One motor of a palm-sized quadcopter hangs on this arm. From the craft's centre the motor stands at x 40, y 58.5, its mounting face 4.2 mm above the bed on which the arm's inner end rests. The motor is 14.2 mm across, with four M2 threads, 2.2 deep, on a 9 mm circle and a shaft clip that needs 4.5 mm clear. On the bed stand two tapered pegs, 4.6 to 4.1 mm over 1.6 of height, at x 4 and 18, y 14.7, with M2 screws through them; a rail presses down 5.2 above the bed. The space there is x 0 to 21.5, y 10.8 to 18.4. From there the arm leaves through the hull's wall, whose outside is at y 20, over a sill level with the bed and under an arch whose crown is 7.5 above the bed at x 13.7. Three motor leads of 1.1 mm must come up into the rail's notch at x 11, y 16. Neighbouring propellers pass 3.8 mm apart, and the motor takes 20 N knocks from any side. We need 400 a year of this hand.

Angle is what counts with a neighbour 3.8 mm away, so the foot has two tapered seats that fit the pegs without play as drawn. They are 1.8 mm deep, so the pegs don't bottom. But the foot lands on the bed just as the tapers meet, so a pair of seats printed 0.1 mm wide keeps that play, and the motor can swing 0.1 / 14 × 52.5 = 0.4 mm either way. Two neighbours that do so still pass 3 mm apart. A 20 N knock puts at most about 81 N on one peg, or 12 MPa over 4.35 × 1.6 mm.

The arm is PA12, printed from nylon powder, which allows a closed hollow shape. It is an oval of 12 × 7 mm. A bore with 1.2 mm walls keeps 77% of the solid oval's vertical stiffness on 47% of its section, except at a 10 × 4.2 mm slot underneath that lets the powder out. The leads rise through a 5.4 × 4.4 mm opening in the foot.

Toward the motor the neck is solid but for a lead tunnel. The motor seat is a dish, 13.6 mm across, with the screw heads sunk in it and 3 mm of nylon above them.

CAD program (FreeCAD, mm):

```python
"""Arm. Front left and rear right.

x runs from the craft's centre along the arm to the motor, and z = 0 lies 3.2 above the bed.
MOTOR_X, MOTOR_Y, RIM_Y and the foot's sizes and screws are given in the craft's own x and y, which are turned by -ARM_ANGLE here.
"""

import math
import FreeCAD as App
import Part
from FreeCAD import Vector

MOTOR_X, MOTOR_Y = 40, 58.5
REACH, ARM_ANGLE = math.hypot(MOTOR_X, MOTOR_Y), math.degrees(math.atan2(MOTOR_Y, MOTOR_X))
WALL = 1.2
PLAY = 0.25
M2 = 2
M2_CLEAR = 2.4
HEAD_POCKET = 4.6
RIM_Y = 20
ARM_W, ARM_H = 12, 7
FOOT_X0, FOOT_X1, FOOT_Y0, FOOT_Y1, FOOT_Z0, FOOT_Z1 = 0.4, 21.3, 11, 18.2, -3.2, 2
FOOT_SCREW_XS, FOOT_SCREW_Y, FOOT_RAMP, FOOT_PLAY = (4, 18), 14.7, 1.8, 0.2
SPIGOT_D, SPIGOT_TIP_D, SPIGOT_H = 4.6, 4.1, 1.6
BORE_START, BORE_END, TUNNEL_H = 31, 58, 1.4  # the neck beyond the bore is solid, but for the leads' tunnel
LEAD_WAY, LEAD_WAY_Z, RISER_R, RISER_L = (4.2, 2.4), -0.4, 19.4, 5.4  # the leads come up through the foot
POWDER_SLOT, POWDER_SLOT_R = (10, 4.2), 51  # underneath: lets the powder out and a tweezer in
PAD_D, PAD_Z1, MOTOR_ROOM_D, MOTOR_ROOM_R, CLIP_RELIEF_D, CLIP_RELIEF_H = 13.6, 1, 15.4, 0.5, 4.5, 1
PAD_EDGE_Z, PAD_SEAT_Z, PAD_SEAT_D, PAD_BOTTOM_D = -0.8, -2, 13.2, 9  # a dish as deep as the arm, with the screw heads sunk in it
MOTOR_PCD = 9
X, Z = Vector(1, 0, 0), Vector(0, 0, 1)
MOTOR_SCREWS = [(MOTOR_PCD / 2 * math.cos(a), MOTOR_PCD / 2 * math.sin(a)) for a in map(math.radians, range(45, 360, 90))]


def oval_bar(x, length, half_w, half_h):
    """An elliptic bar along x."""
    ellipse = Part.Ellipse(Vector(x, half_w, 0), Vector(x, 0, half_h), Vector(x, 0, 0))
    return Part.Face(Part.Wire(ellipse.toShape())).extrude(X * length)


def rounded_box(length, width, height, corner, axis, radius):
    """A box whose edges along the axis are rounded."""
    box = Part.makeBox(length, width, height, corner)
    edges = [e for e in box.Edges if abs(e.tangentAt(e.FirstParameter).dot(axis)) > 0.9]
    return box.makeFillet(radius, edges)


def arm_oval(grow):
    """The oval of an arm, from its foot to the motor's axis; ramps lead from the foot's flat faces up to its full height."""
    oval = oval_bar(0, REACH, ARM_W / 2 + grow, ARM_H / 2 + grow)
    top, bottom, wall = FOOT_Z1 + grow, FOOT_Z0, RIM_Y + PLAY
    points = [(-ARM_W, -ARM_H), (wall + 2 * ARM_H, -ARM_H), (wall, bottom), (FOOT_SCREW_Y, bottom), (FOOT_SCREW_Y, top), (FOOT_Y1, top),
              (FOOT_Y1 + 2 * FOOT_RAMP, top + 2 * FOOT_RAMP), (-ARM_W, ARM_H)]
    outline = Part.makePolygon([Vector(-REACH, y, z) for y, z in points + points[:1]])
    inner_end = Part.Face(outline).extrude(X * 2 * REACH)
    inner_end.rotate(Vector(0, 0, 0), Z, -ARM_ANGLE)
    return oval.cut(inner_end)


foot_plane = App.Placement(Vector(0, 0, 0), App.Rotation(Z, -ARM_ANGLE))

bore = oval_bar(BORE_START, BORE_END - BORE_START, ARM_W / 2 - WALL, ARM_H / 2 - WALL)
tunnel = rounded_box(REACH - PAD_D / 2 + 1.5 - BORE_END, LEAD_WAY[0], TUNNEL_H,
                     Vector(BORE_END - 1, -LEAD_WAY[0] / 2, PAD_Z1), X, 0.5)
lead_way = rounded_box(BORE_START - RISER_R, LEAD_WAY[0], LEAD_WAY[1],
                       Vector(RISER_R, -LEAD_WAY[0] / 2, LEAD_WAY_Z - LEAD_WAY[1] / 2), X, 1)
riser_w = LEAD_WAY[0] + FOOT_PLAY
riser = rounded_box(RISER_L, riser_w, ARM_H, Vector(RISER_R - RISER_L / 2, -riser_w / 2, LEAD_WAY_Z), Z, 1.2)
bore = bore.multiFuse([tunnel, lead_way, riser])

room = Part.makeCylinder(MOTOR_ROOM_D / 2, ARM_H, Vector(REACH, 0, PAD_Z1))
room = room.makeFillet(MOTOR_ROOM_R, [min(room.Edges, key=lambda e: e.CenterOfMass.z)])

foot = rounded_box(FOOT_X1 - FOOT_X0, FOOT_Y1 - FOOT_Y0, FOOT_Z1 - FOOT_Z0, Vector(FOOT_X0, FOOT_Y0, FOOT_Z0), Z, 0.8)
foot = foot.transformed(foot_plane.toMatrix())

# motor pad
pad_points = [(0, PAD_Z1), (0, -ARM_H / 2 - 0.1), (PAD_BOTTOM_D / 2, -ARM_H / 2 - 0.1), (PAD_SEAT_D / 2, PAD_SEAT_Z),
              (PAD_D / 2, PAD_EDGE_Z), (PAD_D / 2, PAD_Z1), (0, PAD_Z1)]
pad_profile = Part.Face(Part.makePolygon([Vector(REACH + r, 0, z) for r, z in pad_points]))
pad = pad_profile.revolve(Vector(REACH, 0, 0), Z, 360)

arm = arm_oval(0).fuse(foot).removeSplitter().fuse(pad).removeSplitter()
arm = arm.cut(room).cut(bore)

slot_r = POWDER_SLOT[1] / 2
slot_x0 = POWDER_SLOT_R - POWDER_SLOT[0] / 2 + slot_r
slot_x1 = POWDER_SLOT_R + POWDER_SLOT[0] / 2 - slot_r
slot = Part.Wire([
    Part.LineSegment(Vector(slot_x0, -slot_r, 0), Vector(slot_x1, -slot_r, 0)).toShape(),
    Part.Arc(Vector(slot_x1, -slot_r, 0), Vector(slot_x1 + slot_r, 0, 0), Vector(slot_x1, slot_r, 0)).toShape(),
    Part.LineSegment(Vector(slot_x1, slot_r, 0), Vector(slot_x0, slot_r, 0)).toShape(),
    Part.Arc(Vector(slot_x0, slot_r, 0), Vector(slot_x0 - slot_r, 0, 0), Vector(slot_x0, -slot_r, 0)).toShape(),
])
arm = arm.cut(Part.Face(slot).extrude(Vector(0, 0, -ARM_H)))

# motor face: four M2 on a 9 mm circle
arm = arm.cut(Part.makeCylinder(CLIP_RELIEF_D / 2, CLIP_RELIEF_H, Vector(REACH, 0, PAD_Z1 - CLIP_RELIEF_H)))
for x, y in MOTOR_SCREWS:
    arm = arm.cut(Part.makeCylinder(M2 / 2 + 0.1, ARM_H, Vector(REACH + x, y, PAD_Z1 - ARM_H)))
    arm = arm.cut(Part.makeCylinder(HEAD_POCKET / 2 - 0.1, ARM_H, Vector(REACH + x, y, PAD_SEAT_Z - ARM_H)))

# seats of the spigots, deeper than they are high
deeper = (SPIGOT_H + FOOT_PLAY) / SPIGOT_H
for x in FOOT_SCREW_XS:
    seat = foot_plane.multVec(Vector(x, FOOT_SCREW_Y, FOOT_Z0))
    arm = arm.cut(Part.makeCone(SPIGOT_D / 2, (SPIGOT_D - (SPIGOT_D - SPIGOT_TIP_D) * deeper) / 2, SPIGOT_H * deeper, seat))
    arm = arm.cut(Part.makeCylinder(M2_CLEAR / 2, ARM_H, seat))

result = arm.removeSplitter()
Part.show(result)
```
